Two lower jaws carry the rollers under the shaft in a lathe steady rest. Each slides 200 mm over a fixed guide.

X runs outward from the roller's contact with the work, Y from the centreline, Z up from the frame's seat.

- Roller: 62 mm diameter, 29 wide, axis at X 31, inner ring from Z 42.5 to 71.5.
- Roller pin: Z 32 to 80, with M30 × 1.5 at its foot. Its 38 mm head must slide to clamp the ring.
- Guide: a T, 101.7 mm long; stem 43.95 wide, head 59 wide from Z 15 to 31, with inner corners rounded to 9 mm on the stem and 16 mm on the head. It locks the jaw by pulling towards the seat with 25 kN. The jaw provides the outward stop.
- Feed screw: M20 at Z 16, entering from the tail, with a 29 mm collar taking 12.3 mm inside it.
- End plate: two M10 screws at Y ±24, Z 43, reaching 19 mm in.
- Roller load: 10 kN along X, 2 kN along Z.
- Room: 80 mm wide, to X 330.
- Coolant, chips; 50 a year.

Everything here hangs on the T-slot, so I mill the jaw from C45 bar, 76 × 80 mm in section.

- **Slot:** the 44 mm throat leaves the stem 0.05 mm of play. Above it, 60 × 16.5 mm clears the guide's head, which bears only on the 15 mm lips. These lie on the seat, so locking squeezes them and does not bend them.
- **Length:** the slot is blind at X 11, which keeps chips out at the nose and forms the outward stop. With the jaw fully in, the seat starts only at X 203, so 192 mm of the throat lies open to chips: brush it out, with the lathe stopped, before running the jaw back, or they pack against the blind end. Then 11 + 200 + 101.7 + 12.3 puts the tail at X 325.
- **Fork:** it is 29.5 mm wide and reaches X 72. The roller ends at 62, before the 8 mm corner radii begin. The inner cheek, 11 mm thick, takes the pin's thread; the outer is bored for its head.
- **Nose:** it starts at X 6, so only the roller touches the work.
- **Strength:** if the part under the fork took the whole load, its root would see 10 kN × 31 mm + 2 kN × 72 mm = 0.45 kN m; over 11,300 mm³ that is 40 MPa.

CAD program (CadQuery, mm):

```python
"""Lower jaw."""

import cadquery as cq

JAW_W = 76
JAW_H = 80
JAW_L = 325
NOSE, NOSE_BEVEL, FORK_AT, FORK_DEEP, FORK_R = 6, 8, 42.5, 72, 8
THROAT = 44
LIP = 15
SLOT_W = 60
SLOT_H = 31.5
SLOT_R = 16
SLOT_FROM = NOSE + 5  # its blind end keeps chips out at the nose, and is the jaw's outward stop
ROLLER_D = 62
ROLLER_BORE = 30
ROLLER_W = 29
FORK_W = ROLLER_W + 0.5
PIN_HEAD = (38, JAW_H - FORK_AT - ROLLER_W)
GUIDE_R = 8
PLATE_BOLT = (10, 35)
PLATE_BOLTS = [(side * 24, 43) for side in (-1, 1)]
PITCH = {5: 0.8, 6: 1, 8: 1.25, 10: 1.5, 12: 1.75, 20: 2.5, 24: 3}
TAPPED = {"pocket": 16, "rim": 15, "plate": 23, "guide": 20, "eye": 35, "button": 19, "nipple": 8}  # depth of thread


def tapped(places, d, deep):
    """A blind thread, with the run-out of its tap drill."""
    thread = places.circle(d / 2).extrude(-deep)
    drill = places.circle((d - PITCH[d]) / 2).extrude(-(deep + 2 * PITCH[d]))
    return thread.union(drill)


def round_ended(start, length, width, radius, bottom, top):
    """A strip along X, with round corners at its start."""
    return (
        cq.Workplane("XY", origin=(start, 0, bottom))
        .box(length, width, top - bottom, centered=(False, True, False))
        .edges("|Z and <X")
        .fillet(radius)
    )


jaw = (
    cq.Workplane("XY", origin=(NOSE, 0, 0))
    .box(JAW_L - NOSE, JAW_W, JAW_H, centered=(False, True, False))
    .edges("|Z and <X")
    .chamfer(NOSE_BEVEL)
    .cut(round_ended(SLOT_FROM, JAW_L, THROAT, GUIDE_R, 0, LIP))
    .cut(round_ended(SLOT_FROM, JAW_L, SLOT_W, SLOT_R, LIP, SLOT_H))
)

fork = (
    cq.Workplane("XY", origin=(0, 0, FORK_AT + FORK_W / 2))
    .box(2 * FORK_DEEP, 2 * JAW_W, FORK_W)
    .edges("|Y")
    .fillet(FORK_R)
)
jaw = jaw.cut(fork)

jaw = (
    jaw.faces(">Z")
    .workplane(origin=(ROLLER_D / 2, 0, JAW_H))
    .cboreHole(ROLLER_BORE, PIN_HEAD[0], PIN_HEAD[1], JAW_H - SLOT_H)
)

plate_bolts = cq.Workplane("YZ", origin=(JAW_L, 0, 0)).pushPoints(PLATE_BOLTS)
jaw = jaw.cut(tapped(plate_bolts, PLATE_BOLT[0], TAPPED["plate"]))

result = jaw
```
